Design the body of a CNC rotary table that lies on its feet or stands on its front side; 60 a year. Datums: table axis and foot plane. In mm, it takes:
- bearing seat: 285 H6 bore, shoulder at height 223, twelve M8 on 308;
- rear seal and bearing: 150 bore from 74, 180 bore from 86 to 115;
- brake, from below: 290 cylinder ending at 70; cover with 295 spigot, twelve M8 on 315, seated at 36;
- worm carrier: 80 H7 crosswise bore, 144 in front of the axis, 149 high; flange seat 130 from the axis towards the drive end;
- motor enclosure: sealed on the drive end, 200 from the axis;
- machine table, upright: 270 in front of the axis, with 22 mm guide keys.

The faceplate's back turns at 270. A 252 mm wheel runs in oil at heights 135 to 169; the brake stays dry. Loads: 450 kg lying, 180 kg upright, 11.6 kN along the carrier. Coolant outside.

The body must hold three bores true to each other, keep oil from the brake and stand two ways. Sand-cast grey iron gives the inner walls in one piece, and a pattern suits 60 a year. It is stress relieved before finish machining.

- Between plain faces, the wall opposite the drive end is 22 mm thick, and the back and top walls are 18.
- From the rear seal upwards the bores only widen: 150, 180, 192, 256, 285. The bearing bores can therefore be cut from above in one setting. The brake cylinder is bored from below.
- The belly is recessed 18 mm, so only the feet and a narrow strip at the drive end touch the machine table. The recess stops 20 mm short of the drive end, which leaves the enclosure an unbroken face to seal on.
- Upright it stands on two rails, each crossed by two key slots 22 wide and 8 deep.
- A pocket beside the faceplate and a slot along the back take hold-down clamps.

CAD program (build123d, mm):

```python
"""Housing."""

from math import cos, dist, radians, sin
from build123d import *

def ring(circle, count, start=0):
    """Places on a bolt circle."""
    return [polar(circle / 2, start + 360 * k / count) for k in range(count)]


def polar(r, angle):
    return r * cos(radians(angle)), r * sin(radians(angle))


def border(width, height, across, up):
    """Evenly spaced places round a rectangle."""
    return [(width * (i / (across - 1) - 0.5), height * (j / (up - 1) - 0.5))
            for i in range(across) for j in range(up) if i in (0, across - 1) or j in (0, up - 1)]


PITCH = {3: 0.5, 5: 0.8, 6: 1, 8: 1.25, 10: 1.5, 12: 1.75, 16: 2}
CORE = {3: 2.5, 5: 4.2, 6: 5, 8: 6.8, 10: 8.5, 12: 10.2, 16: 14}
TAP_DEPTH = {3: 9, 5: 12, 6: 13, 8: 20, 10: 19, 12: 22, 16: 24}
DRILL_DEPTH = {3: 11, 5: 15, 6: 16, 8: 23, 10: 24, 12: 28, 16: 30}
G18, G14 = (9.728, 0.907), (13.157, 1.337)  # ISO 228 ports: diameter, pitch
DOWEL_IN = 15
X0, X1, Y0, Y1, TOP = -180, 200, -270, 215, 265  # -Y0 is the centre height
EDGE = 10
BELLY, FOOT_Y = 18, (-170, 190)
SILL_X, SILL_R = 180, 12  # belly and clamp slot end here, so that the enclosure seals on an unbroken face
RAIL_Z, RECESS_Y = (40, 227), -237
KEY_X, KEY_W, KEY_DEPTH = (0, 50), 22, 8  # for guide keys to suit the machine's ISO 299 slots
KEY_SCREWS = [(x, z) for x in KEY_X for z in (RAIL_Z[0] / 2, (RAIL_Z[1] + TOP) / 2)]
GROOVE_Y, GROOVE_R, GROOVE_DEPTH, GROOVE_END = (-185, -165, 165, 185), 6.5, 3, 37
POCKET_AT, POCKET_L, POCKET_W, POCKET_DEPTH = (10, -213), 316, 24, 40
CLAMP_Z, CLAMP_DEPTH = (32, 57), 16  # slot along the back, its length
INDEX_W, INDEX_DEPTH = 1, 0.5  # the line that the degree ticks are read against
EYE_AT = (-162, -254)
TOP_EYE_AT = (30, 170)  # M16 for lifting it upright
GLASS_AT, GLASS_THREAD, GLASS_D, GLASS_SINK = (90, 141), (22, 1.5), 30, 8
LEVEL_AT, PLUG_THREAD = (-118, 141), (16, 1.5)
FILL_AT = (-100, 215)  # in the back wall, above the oil lying or upright
VENT_AT, VENT_THREAD = (152, 195), (8, 1)  # breather, above the oil lying or upright
GREASE_AT = (24, 151)
GREASE_Z = 212
GREASE_D = 4
CHAMBER_X, CHAMBER_Y, LOFT_Y, WHEEL_ROOM_D, CAST_R = (-158, 174), (-200, 197), (-188, 197), 264, 4  # oil room
PEDESTAL_X, WEB_X, DECK_D, REAR_BOSS_D, BOSS_D = (-98, -58), (-52, 52), 322, 216, 362
WORM_WALLS = [(PEDESTAL_X, (Y0, -80)), ((80, X1), (Y0, -64))]
CASE_WALL = (112, X1), (Y0, 0)  # parts the gear case from the sump
SENSOR_BOSS, EYE_BOSS = ((136, X1), (-24, 24)), ((12, 48), (168, Y1))
STOREYS = [  # heights, depth, boss round the spindle, walls
    ((76, 103), (CHAMBER_Y[0], 0), DECK_D, [CASE_WALL]), ((95, 150), CHAMBER_Y, REAR_BOSS_D, WORM_WALLS),
    ((119, 192), CHAMBER_Y, 0, [*WORM_WALLS, SENSOR_BOSS, EYE_BOSS]),
    ((184, 247), LOFT_Y, BOSS_D, [((80, X1), (Y0, 0)), (WEB_X, (Y0, 0)), EYE_BOSS]),
    ((226, 247), LOFT_Y, BOSS_D, [(WEB_X, (Y0, 0)), EYE_BOSS])]
UNDERSIDE = [((-8, 52), (-212, 0), BOSS_D), ((-8, 70), (0, 188), BOSS_D, [(WEB_X, (0, Y1))])]  # pockets that keep the floor thin
WELL_SIZE, WELL_Y, DRAIN_AT = (336, 146), -220, (0, 88)  # dry room behind the access cover
TAIL_D = 120
REAR_BEARING, REAR_Z = (TAIL_D, 180, 28), 87
TAIL_SEAL = (TAIL_D, 150, 12)
TAIL_SEAL_Z = 74
SEAT_D = 329
SEAT_SPIGOT = 285
SEAT_Z = 223
SEAT_BOTTOM = 204
SEAT_SCREWS = ring(308, 12, 15)
WORM_Y = -144
WORM_Z = 152
CARRIER_D = 80
CARRIER_X = 130
ECCENTRIC = 3
CARRIER_Z = WORM_Z - ECCENTRIC
CARRIER_T = 10
CARRIER_CIRCLE = 110
CARRIER_ANGLES = (15, 90, 165)
CARRIER_SCREWS = [polar(CARRIER_CIRCLE / 2, angle) for angle in CARRIER_ANGLES]
ADJUSTER_ARM = 44
ADJUSTER_SPOT = (22, 21)
ADJUSTERS = [(CARRIER_X + CARRIER_T / 2, CARRIER_Z + side * ADJUSTER_ARM) for side in (-1, 1)]
GEAR_MODULE = 1
PINION_TEETH = 31
GEAR_TEETH = 93
MOTOR_Z = WORM_Z - GEAR_MODULE * (PINION_TEETH + GEAR_TEETH) / 2
GEAR_ROOM_D, PINION_ROOM_D = 130, 56
CASE_ROOMS = [(GEAR_ROOM_D, CARRIER_Z), (PINION_ROOM_D, MOTOR_Z)]
LEAK_AT = (158, 71)  # leak-off into the well, below the motor's seal lying or upright
CASE_RECESS_W = 6
CASE_RECESS = 1.6
MOUNT_SCREWS = [(side * y, z) for y, z in ((50, 62), (72, -34), (72, -104)) for side in (-1, 1)]
DECK_Z = 70
DECK_RELIEF = 1.5
PISTON_D = 290
PISTON_Z = 44
PISTON_T = 19
LAND_D = 236
SPRING_CIRCLE, GUIDE_ANGLES = 272, (15, 135, 255)
SPRINGS, GUIDE_PINS = ring(SPRING_CIRCLE, 12), [polar(SPRING_CIRCLE / 2, angle) for angle in GUIDE_ANGLES]
SPRING_L = 22
SPRING_POCKET = 8.5
SPRING_Z = PISTON_Z + PISTON_T
GUIDE_HOLE = 7.99  # grey iron bears less interference than steel
BACK_D, BACK_SPIGOT, BACK_Z, BACK_T, BACK_SCREWS = 335, 295, 20, 16, ring(315, 12, 15)
PORT_Z, PORT_D, AIR_Y, BREATHER_AT = 48, 6, 52, (25, 66)
SWITCHES = [(-16, PORT_Z), (20, PORT_Z)]  # one reports the brake clamped, the other released
SENSOR_Z = 179
SENSOR_SEAT_X = 150
SENSOR_WELL_D = 30
SENSOR_THREAD = (12, 1)
VALVE_Y, VALVE_Z = 122, 56
VALVE_SCREWS = [(VALVE_Y - 9, VALVE_Z + z) for z in (-17.5, 17.5)]
EARTH_SCREWS = [(140, 200), (100, 200)]
LUGS = [(-217, 228), (-24, 228), (176, 228), (176, 47), (-48, 47)]
CORNER_AT = (-240, 31)
ACCESS_SIZE = (396, 185)
ACCESS_MID = (X0 + 1 + ACCESS_SIZE[0] / 2, sum(RAIL_Z) / 2)
ACCESS_SCREWS = border(382, 171, 4, 3)


def broken(*corners):
    """A turned outline of (r, z); a third number chamfers that corner."""
    points = []
    for k, (r, z, *size) in enumerate(corners):
        if not size:
            points.append((r, z))
            continue
        for near in (corners[k - 1], corners[(k + 1) % len(corners)]):
            share = size[0] / dist((r, z), near[:2])
            points.append((r + share * (near[0] - r), z + share * (near[1] - z)))
    return points


BORE_STEPS = [  # through the housing from below: diameter and upper end
    (BACK_D + 1, BACK_Z + BACK_T), (BACK_SPIGOT, PORT_Z + 4), (PISTON_D, DECK_Z), (LAND_D, DECK_Z + DECK_RELIEF), (TAIL_D + 12, TAIL_SEAL_Z),
    (TAIL_SEAL[1], REAR_Z - 1), (REAR_BEARING[1], REAR_Z + REAR_BEARING[2]), (REAR_BEARING[1] + 12, WORM_Z),
    (WHEEL_ROOM_D - 8, SEAT_BOTTOM - 3), (SEAT_SPIGOT, SEAT_Z), (SEAT_D + 1, TOP)]
SPINDLE_BORE = broken((0, -EDGE), (BORE_STEPS[0][0] / 2, -EDGE),
                      *[(d / 2, z, 1) if d == min(d0, d1) else (d / 2, z) for (d0, z), (d1, _) in zip(BORE_STEPS, BORE_STEPS[1:]) for d in (d0, d1)],
                      (BORE_STEPS[-1][0] / 2, TOP - 6), (BORE_STEPS[-1][0] / 2 + 3, TOP + 2), (0, TOP + 2))
UP, DOWN = (Align.CENTER, Align.CENTER, Align.MIN), (Align.CENTER, Align.CENTER, Align.MAX)
CUT = Mode.SUBTRACT


def above(z, places=((0, 0),)):
    return [Pos(x, y, z) for x, y in places]


def below(z, places=((0, 0),)):
    return [Pos(x, y, z) * Rot(180, 0, 0) for x, y in places]


def right(x, places):
    return [Plane.YZ.offset(x).location * Pos(y, z) for y, z in places]


def left(x, places):
    return [place * Rot(0, 180, 0) for place in right(x, places)]


def front(y, places):
    return [Plane.XZ.offset(-y).location * Pos(x, z) for x, z in places]


def back(y, places):
    return [place * Rot(180, 0, 0) for place in front(y, places)]


def shifted(places, by):
    return [(u + by[0], v + by[1]) for u, v in places]


def turned(outline):
    with BuildPart() as body:
        with BuildSketch(Plane.XZ):
            Polygon(*outline, align=None)
        revolve(axis=Axis.Z)
    return body.part


def block(xs, ys, zs, mode=Mode.ADD):
    with Locations((xs[0], ys[0], zs[0])):
        Box(xs[1] - xs[0], ys[1] - ys[0], zs[1] - zs[0], align=Align.MIN, mode=mode)


def drill(places, d, depth):
    with Locations(*places):
        Cylinder(d / 2, depth, align=DOWN, mode=CUT)


def tap(places, size):
    drill(places, size, TAP_DEPTH[size])
    drill(places, CORE[size], DRILL_DEPTH[size])


def cored(zs, ys, boss_d, walls=()):
    """One storey of the housing's cored inside."""
    with BuildPart() as room:
        with BuildSketch(Plane.XY.offset(zs[0])) as plan:
            for k, ((x0, x1), (y0, y1)) in enumerate([(CHAMBER_X, ys), *walls]):
                with Locations((x0, y0)):
                    Rectangle(x1 - x0, y1 - y0, align=Align.MIN, mode=CUT if k else Mode.ADD)
            Circle(WHEEL_ROOM_D / 2)
            if boss_d:
                Circle(boss_d / 2, mode=CUT)
            fillet([corner for face in plan.faces() for corner in face.outer_wire().vertices()], 1.5 * CAST_R)
        extrude(amount=zs[1] - zs[0], dir=(0, 0, 1))
        fillet(room.edges().filter_by(Plane.XY), CAST_R)
    return room.part


def oil_chamber():
    with BuildPart() as chamber:
        add([cored(*storey) for storey in STOREYS])
    return chamber.part


def drain_well():
    """The cored room behind the access cover."""
    with BuildPart() as room:
        with BuildSketch(Plane.XZ.offset(-WELL_Y)):
            with Locations(((X0 + X1) / 2, ACCESS_MID[1])):
                RectangleRounded(*WELL_SIZE, 16)
        extrude(amount=WELL_Y - Y0)
        fillet(room.edges().group_by(Axis.Y)[-1], 6)
    return room.part


def make_housing():
    lift = GROOVE_R - GROOVE_DEPTH
    with BuildPart() as groove:
        with Locations((X0 - lift, 0, GROOVE_END - GROOVE_R)):
            Cylinder(GROOVE_R, TOP, align=UP, rotation=(0, 0, 180))
        fillet(groove.edges().sort_by(Axis.Z)[0], GROOVE_R - 0.1)
    with BuildPart() as housing:
        block((X0, X1), (Y0, Y1), (0, TOP))
        end, back = housing.faces().sort_by(Axis.X)[0], housing.faces().sort_by(Axis.Y)[-1]
        chamfer([*end.edges().sort_by(Axis.Y)[1:], back.edges().sort_by(Axis.Z)[-1],
                 housing.edges().group_by(Axis.X)[-1].sort_by(Axis.Z)[0]], EDGE)
        # feet, rails, key slots, and the pocket and slot for hold-down clamps
        with BuildSketch():
            with Locations((X0, sum(FOOT_Y) / 2)):
                RectangleRounded(2 * (SILL_X - X0), FOOT_Y[1] - FOOT_Y[0], SILL_R)
        extrude(amount=BELLY, mode=CUT)
        block((X0, X1), (Y0, RECESS_Y), RAIL_Z, CUT)
        with BuildSketch(Plane.XZ.offset(-Y1)):
            with Locations((X0, sum(CLAMP_Z) / 2)):
                SlotOverall(2 * (SILL_X - X0), CLAMP_Z[1] - CLAMP_Z[0])
        extrude(amount=CLAMP_DEPTH, mode=CUT)
        for x in KEY_X:
            block((x - KEY_W / 2, x + KEY_W / 2), (Y0, Y0 + KEY_DEPTH), (0, TOP), CUT)
        with BuildSketch(Plane.XY.offset(TOP)):
            with Locations(POCKET_AT):
                SlotOverall(POCKET_L, POCKET_W)
        extrude(amount=-POCKET_DEPTH, mode=CUT)
        block((0, X1), (-INDEX_W / 2, INDEX_W / 2), (TOP - INDEX_DEPTH, TOP), CUT)
        # paired grooves: up the end wall, over the chamfer, along the top
        with Locations(*[(0, y) for y in GROOVE_Y]):
            add(groove.part, mode=CUT)
            with Locations(Pos(X0, 0, TOP - EDGE) * Rot(0, 45, 0) * Pos(-lift, 0) * Rot(0, 0, 180)):
                Cylinder(GROOVE_R, 6 * EDGE, mode=CUT)
            with Locations(Pos(X1, 0, TOP + lift) * Rot(0, -90, 0)):
                Cylinder(GROOVE_R, X1 - X0, align=UP, mode=CUT)
        add([oil_chamber(), *[cored(*pocket) for pocket in UNDERSIDE], drain_well(), turned(SPINDLE_BORE)], mode=CUT)
        for places, d, depth in HOUSING_BORES + HOUSING_HOLES:
            drill(places, d, depth)
        for places, (d, pitch), depth in HOUSING_PORTS:
            drill(places, d, depth)
            drill(places, round(d - pitch, 1), depth + PORT_RUN_OUT)
        for places, size in HOUSING_TAPS:
            tap(places, size)
        drill(below(DECK_Z, GUIDE_PINS), GUIDE_HOLE, DOWEL_IN + 2)
        with Locations(*right(CARRIER_X, [CARRIER_AT])):  # lead-in for the carrier's O-ring
            Cone(CARRIER_D / 2, CARRIER_D / 2 + LEAD_IN, LEAD_IN, align=DOWN, mode=CUT)
    return housing.part


PORT_RUN_OUT, LEAD_IN = 4, 1.5
ACCESS_HOLES = shifted(ACCESS_SCREWS, ACCESS_MID)
CARRIER_AT = (WORM_Y, CARRIER_Z)
NIPPLE_AT = (GREASE_AT[0], GREASE_Z)
ADJUSTER_SEATS = front(RECESS_Y + ADJUSTER_SPOT[1], ADJUSTERS)
HOUSING_BORES = [
    *[(right(X1, [(WORM_Y, z)]), d, X1 - CARRIER_X) for d, z in CASE_ROOMS],  # gear case, its gasket's recess, carrier seats
    *[(right(X1, [(WORM_Y, z)]), d + 2 * CASE_RECESS_W, CASE_RECESS) for d, z in CASE_ROOMS],
    (right(X1, [CARRIER_AT]), CARRIER_D, X1 - PEDESTAL_X[0] + 10),
    (right(X1, [(0, SENSOR_Z)]), SENSOR_WELL_D, X1 - SENSOR_SEAT_X),
    (left(X0, [GLASS_AT]), GLASS_D, GLASS_SINK), *[(front(RECESS_Y, [at]), *ADJUSTER_SPOT) for at in ADJUSTERS]]
HOUSING_HOLES = [
    (below(DECK_Z, SPRINGS), SPRING_POCKET, SPRING_Z + SPRING_L - DECK_Z),
    (right(X1, [(AIR_Y, PORT_Z), *SWITCHES, BREATHER_AT]), PORT_D, 64), (front(WELL_Y, [LEAK_AT]), PORT_D, 64),
    (back(Y1, [NIPPLE_AT]), PORT_D, Y1 - GREASE_AT[1] + GREASE_D / 2), (above(SEAT_Z, [GREASE_AT]), GREASE_D, SEAT_Z - GREASE_Z)]
HOUSING_PORTS = [
    (left(X0 + GLASS_SINK, [GLASS_AT]), GLASS_THREAD, 18), (left(X0, [LEVEL_AT]), PLUG_THREAD, 26), (left(X0, [VENT_AT]), VENT_THREAD, 26),
    (back(Y1, [FILL_AT]), PLUG_THREAD, 22), (back(Y1, [TOP_EYE_AT]), (16, PITCH[16]), 30),
    (front(WELL_Y, [DRAIN_AT]), PLUG_THREAD, 26), (right(SENSOR_SEAT_X, [(0, SENSOR_Z)]), SENSOR_THREAD, 21),
    (right(X1, [(AIR_Y, PORT_Z)]), G18, 9), (right(X1, SWITCHES), G14, 15),
    (back(Y1, [NIPPLE_AT]), VENT_THREAD, 8), (ADJUSTER_SEATS, (8, PITCH[8]), 31)]
HOUSING_TAPS = [
    (above(TOP, [EYE_AT]), 12), (front(Y0 + KEY_DEPTH, KEY_SCREWS), 8), (front(RECESS_Y, [p for p in ACCESS_HOLES if p[0] < X1]), 5),
    (above(SEAT_Z, SEAT_SCREWS), 8), (below(BACK_Z + BACK_T, BACK_SCREWS), 8),
    (right(CARRIER_X, shifted(CARRIER_SCREWS, CARRIER_AT)), 8), (right(X1, shifted(MOUNT_SCREWS, CARRIER_AT)), 6),
    (right(X1, [*LUGS, CORNER_AT]), 8), (right(X1, VALVE_SCREWS), 3), (right(X1, EARTH_SCREWS), 5)]

result = make_housing()
```
